All the electrical gear of a measuring machine, about 5 kg, is to be wired on the bench and then put into its steel box in one go. The box is 760 x 446 mm inside, but lips at its top and bottom leave only 410 mm of the height open in front, 205 mm each way from the middle; from its middle, six M4 posts 6 mm high stand at x = 0 and ±360 mm, y = ±164 mm, and the lowest 45 mm must stay free for cable entries. The part carries two power supplies with threaded bases (215 x 115 and 129 x 97 mm), three drives (34 x 102), a controller (100 x 102), a terminal strip (92 x 40), a circuit board (160 x 80) on eight press-in standoffs, two top-hat rails (284 and 120 long) and three wiring ducts (600 x 40, 560 x 25 and 150 x 25). Metal cases must be earthed through it. Twelve a year.

Wiring on the bench calls for a flat plate that drops onto the six posts. I make it 744 x 375 mm and set it off-centre, which leaves 51 mm free above the box's floor for the cable entries, and 2 mm between the plate's upper edge and the box's upper lip as it goes in.

The sheet is 2 mm galvanised steel, left unpainted: every metal case screwed to it is then earthed, and one M4 thread takes the earth wire. It is cut by laser, with the small holes tapped afterwards.

Drives, controller, terminal strip and ducts are held by M3 screws in the plate itself, where 2 mm gives four turns. Top-hat rails get M4 threads. The supplies have threads in their own bases, so they get clearance holes and are screwed from behind before the plate goes in. Eight 4.2 mm holes take the board's standoffs. The 6 mm gap behind the plate clears the screws' ends and heads.

CAD program (OpenSCAD, mm):

```openscad
// Mounting plate.

$fn = 96;

function about(half, middle = 0) = [middle - half, middle + half];
function row(first, pitch, count) = [for (k = [0 : count - 1]) first + k * pitch];
function spread(pitch, count) = row(-pitch * (count - 1) / 2, pitch, count);

// Every point with one of these x and y.
function grid(xs, ys) = [for (x = xs, y = ys) [x, y]];

// The pattern, repeated at each of the places.
function unit_holes(places, pattern) = [for (p = places, q = pattern) p + q];

CLEAR_3 = 3.4;
CLEAR_4 = 4.5;
STANDOFF_D = 4.2;
BOX_T = 2;

// the mounting plate
GEAR_XS = about(372);
GEAR_YS = [-172, 203];
GEAR_T = 2;
GEAR_POST_L = 8;
GEAR_SCREWS = grid(spread(360, 3), about(164));
GEAR_EARTH = [215, -160];
GEAR_R = 4;

GEAR_Z = GEAR_POST_L - BOX_T + GEAR_T;
UPPER_ROW = 97.5;
LOWER_ROW = -96;
DRIVE_XS = row(64, -60, 3);

LINK_X = -170;
TOP_DUCT_Y = 187.5;

// places of the units
MOTOR_SUPPLY = [[250, UPPER_ROW]];
LAMP_SUPPLY = [[160, LOWER_ROW]];
STEPPER_DRIVES = grid(DRIVE_XS, [LOWER_ROW]);
MOTION_CONTROLLER = [[-265, UPPER_ROW]];
FIELD_TERMINALS = [[-124, -75]];

BOARD_AT = [-265, -80];
BOARD_SCREWS = grid(spread(50, 4), about(35));

EAR_SCREWS = concat(
    unit_holes(STEPPER_DRIVES, grid([0], about(55))),
    unit_holes(MOTION_CONTROLLER, grid(about(38), about(55))),
    unit_holes(FIELD_TERMINALS, grid([-7], about(24)))
);
DUCT_SCREWS = concat(
    [for (x = spread(270, 3)) [60 + x, 0]],            // main duct
    [for (x = about(220)) [80 + x, TOP_DUCT_Y]],       // top duct
    [for (y = about(50)) [LINK_X, UPPER_ROW + y]]      // link duct
);
STANDOFFS = unit_holes([BOARD_AT], BOARD_SCREWS);
RAIL_SCREWS = concat(
    [for (x = spread(130, 3)) [-8 + x, UPPER_ROW]],    // terminal rail
    [for (x = about(45)) [300 + x, LOWER_ROW]]         // mains rail
);

module holes(d, places) {
    for (p = places)
        translate(p) circle(d = d);
}

// A rectangle with round corners.
module pad(us, vs, radius) {
    translate([us[0] + radius, vs[0] + radius])
        offset(r = radius)
            square([us[1] - us[0] - 2 * radius, vs[1] - vs[0] - 2 * radius]);
}

module mounting_plate() { // is fitted out and wired on the bench
    translate([0, 0, GEAR_Z - GEAR_T])
        linear_extrude(GEAR_T)
            difference() {
                pad(GEAR_XS, GEAR_YS, GEAR_R);
                holes(CLEAR_4, GEAR_SCREWS);
                // base threads of the supplies' standard cases
                holes(CLEAR_4, unit_holes(MOTOR_SUPPLY, grid(about(75), about(25))));
                holes(CLEAR_3, unit_holes(LAMP_SUPPLY, grid(about(39), [0])));
                holes(3, EAR_SCREWS);
                holes(3, DUCT_SCREWS);
                holes(4, concat(RAIL_SCREWS, [GEAR_EARTH]));
                holes(STANDOFF_D, STANDOFFS);
            }
}

mounting_plate();
```
